This housing encloses one unit of a stackable home battery and carries the units above it, 2.8 kN at most, in damp rooms; 250,000 are needed a year. From the top of the unit below (z = 0), mid-length (x) and mid-depth (y), in mm, the next unit stands at z = 233, a tray 288 wide and 1.5 thick slides in endwise with its underside at z = 16.5 and takes two M5 bolts at x = 196, y = ±75, and a 36 x 96 connector collar passes floor and roof at x = 228, with four 3.9 countersunk screws at ±17, ±58 round it. Plates seal both ends, 554 apart, on M5 screws at y = ±139.5 (z = 11, 117.5, 224) and y = ±75 (z = 11, 224), and push inward at y = ±75, z = 209 when the lifting handles, held by the same screws at y = ±75, z = 224, are pulled outward; forks with a 13 gap straddle a rib on each side wall at z = 117.5, and inside pressure may reach 10 kPa.

Rails, ribs and screw ports all run the full length, so I extrude them with the walls in 6063-T6. The body is 297 x 231 mm, and two runners leave a 2 mm seam below it.

Inside pressure is the hardest load on the 3.5 mm wall. A 290 mm roof strip with hinged edges sees 0.01 x 290² / 8 = 105 N·mm per mm of width, or 51 MPa away from the connector window, against about 170 MPa yield. Stacking adds about 10 MPa in the side walls, as the runners stand 7.75 mm inside the walls' middle.

The two floor ports double as tray rails, and lips 1 mm above the tray stop it lifting. The side ports are 11 mm thick, which leaves the forks 1 mm above and below. Short roof ribs meet the push of the sealing plates.

Ports are extruded solid, then drilled and tapped M5 in a jig, so the screw pattern doesn't depend on extrusion scatter. The tray's holes are 11.5 mm deep and stop 3 mm short of the underside, so they can't leak.

CAD program (build123d, mm):

```python
"""Module shell."""

from build123d import *

PITCH = 233
GAP = 2  # the dark seam between two units
CLEAR = {3: 3.4, 4: 4.5, 5: 5.5, 6: 6.6, 8: 9, 10: 11}  # clearance holes
TAPPER_HEAD = 7.5
SHELL_L, SHELL_D, SHELL_R = 554, 297, 5
WALL = 3.5
PORT_IN, PORT_Y, PORT_BOSS = 9, 75, 11  # screw ports; the two on the floor are the tray's rails
PORT_BORE, PORT_DRILL, PORT_TAP = 4.2, 18, 15  # extruded solid; one jig drills and taps each end M5, to the plates' pattern
RUNNER_Y, RUNNER_W = 139, 6  # the runners that a unit stands on
LIP_W, LIP_T, LIP_PLAY = 8, 3, 1  # lips that guide the tray as it slides in
HEEL_DROP, HEEL_D, HEEL_RIB = 24, 6, 4  # under each handle, two dimples of the sealing plate bear on ribs of the roof
LINK_X = 228  # the connector's middle, which leaves 35 for the fingers behind the right handle
FLANGE_SCREW = (17, 58)
COLLAR = (36, 96, 6)
COLLAR_PLAY = 0.5
TRAY_T = 1.5
HOLD_DOWN_X, HOLD_DOWN_DRILL, HOLD_DOWN_TAP = 196, 11.5, 10  # two blind M5 holes in the rails take a tray's bolts, beside the cells
RAIL_Z = GAP + PORT_IN + PORT_BOSS / 2
TRAY_Z = RAIL_Z + TRAY_T
ORIGIN = [(0, 0)]


def pair(x, y=0):
    return [(-x, y), (x, y)]


def across(y, x=0):
    return [(x, -y), (x, y)]


def corners(x, y):
    return pair(x, -y) + pair(x, y)


def about(centres, points):
    return [(cx + x, cy + y) for cx, cy in centres for x, y in points]


def screw_ports(height):
    """Ports in the corners, the floor and the roof of a shell, and half way up a module's walls."""
    side, low, high = SHELL_D / 2 - PORT_IN, GAP + PORT_IN, height - PORT_IN
    walls = pair(side, low) + pair(side, high) + (pair(side, (low + high) / 2) if height == PITCH else [])
    return walls + pair(PORT_Y, low) + pair(PORT_Y, high)


HEELS, HOLD_DOWNS = pair(PORT_Y, PITCH - HEEL_DROP), across(PORT_Y, HOLD_DOWN_X)


def disc(d):
    with BuildSketch() as sketch:
        Circle(d / 2)
    return sketch.sketch


def oblong(w, h, r=0, grow=0):
    with BuildSketch() as sketch:
        if r:
            RectangleRounded(w + 2 * grow, h + 2 * grow, r + grow)
        else:
            Rectangle(w + 2 * grow, h + 2 * grow)
    return sketch.sketch


def outline(points):
    """A polygon; a third number rounds that corner."""
    with BuildSketch() as sketch:
        Polygon(*[p[:2] for p in points], align=None)
        for x, y, r in (p for p in points if len(p) == 3):
            fillet(sketch.vertices().sort_by_distance((x, y, 0))[0], r)
    return sketch.sketch


def pad(sketch, z0, z1, at=ORIGIN, draft=0, on=Plane.XY, mode=Mode.ADD):
    """Extrudes the sketch from z0 to z1 over a plane, at each place; with draft it narrows toward z1."""
    solid = extrude(sketch, abs(z1 - z0), dir=(0, 0, 1), taper=draft, mode=Mode.PRIVATE)
    if z1 < z0:
        solid = mirror(solid, Plane.XY, mode=Mode.PRIVATE)
    with Locations(*[on.location * Pos(x, y, z0) for x, y in at]):
        add(solid, mode=mode)


def pocket(sketch, z0, z1, at=ORIGIN, draft=0, on=Plane.XY):
    pad(sketch, z0, z1, at, draft, on, Mode.SUBTRACT)


def turned(sketch, at=ORIGIN, mode=Mode.ADD):
    """Revolves a half section (radius, height) about an upright axis at each place."""
    solid = revolve(Plane.XZ * sketch, Axis.Z, mode=Mode.PRIVATE)
    with Locations(*at):
        add(solid, mode=mode)


def shell_section(height):
    middle, inner = (height + GAP) / 2, SHELL_D / 2 - WALL
    with BuildSketch() as section:
        with Locations((0, middle)):
            RectangleRounded(SHELL_D, height - GAP, SHELL_R)
            Rectangle(2 * inner, height - GAP - 2 * WALL, mode=Mode.SUBTRACT)
        with Locations(*pair(RUNNER_Y, GAP)):
            RectangleRounded(RUNNER_W, 2 * GAP, 0.8)
        with Locations(*pair(inner - LIP_W / 2 + 1, TRAY_Z + LIP_PLAY + LIP_T / 2)):
            RectangleRounded(LIP_W + 2, LIP_T, 1)
        for y, z in screw_ports(height):
            inward = (90 if z < middle else -90) if abs(y) == PORT_Y else (0 if y < 0 else 180)
            in_corner = 0 if abs(y) == PORT_Y or z == middle else (1 if (z > middle) == (y < 0) else -1)
            with Locations(Location((y, z), inward)), Locations((-1, in_corner)):
                RectangleRounded(PORT_BOSS + 2, PORT_BOSS + 2 * abs(in_corner), 2)
        if height == PITCH:
            with Locations(*about(HEELS, [(0, -HEEL_D / 2)])):
                RectangleRounded(HEEL_RIB, HEEL_DROP - PORT_IN, 1, align=(Align.CENTER, Align.MIN))
    return section.sketch


def connector_seat(face, inward, play):
    """The window and four countersunk holes for one half of the stack connector."""
    sink, through = face + inward * (TAPPER_HEAD - CLEAR[4]) / 2, face + inward * WALL
    pocket(oblong(*COLLAR, play), face, through, [(LINK_X, 0)])
    turned(outline([(0, face), (TAPPER_HEAD / 2, face), (CLEAR[4] / 2, sink), (CLEAR[4] / 2, through), (0, through)]),
           about([(LINK_X, 0)], corners(*FLANGE_SCREW)), Mode.SUBTRACT)


def shell_tube(height):
    pad(shell_section(height), -SHELL_L / 2, SHELL_L / 2, on=Plane.YZ)
    for side in (-1, 1):
        for d, deep in ((PORT_BORE, PORT_DRILL), (5, PORT_TAP)):
            pocket(disc(d), side * SHELL_L / 2, side * (SHELL_L / 2 - deep), screw_ports(height), on=Plane.YZ)
    connector_seat(GAP, 1, COLLAR_PLAY)


with BuildPart() as shell:
    shell_tube(PITCH)
    connector_seat(PITCH, -1, COLLAR_PLAY / 2)
    for d, deep in ((PORT_BORE, HOLD_DOWN_DRILL), (5, HOLD_DOWN_TAP)):
        pocket(disc(d), RAIL_Z, RAIL_Z - deep, HOLD_DOWNS)

result = shell.part
```
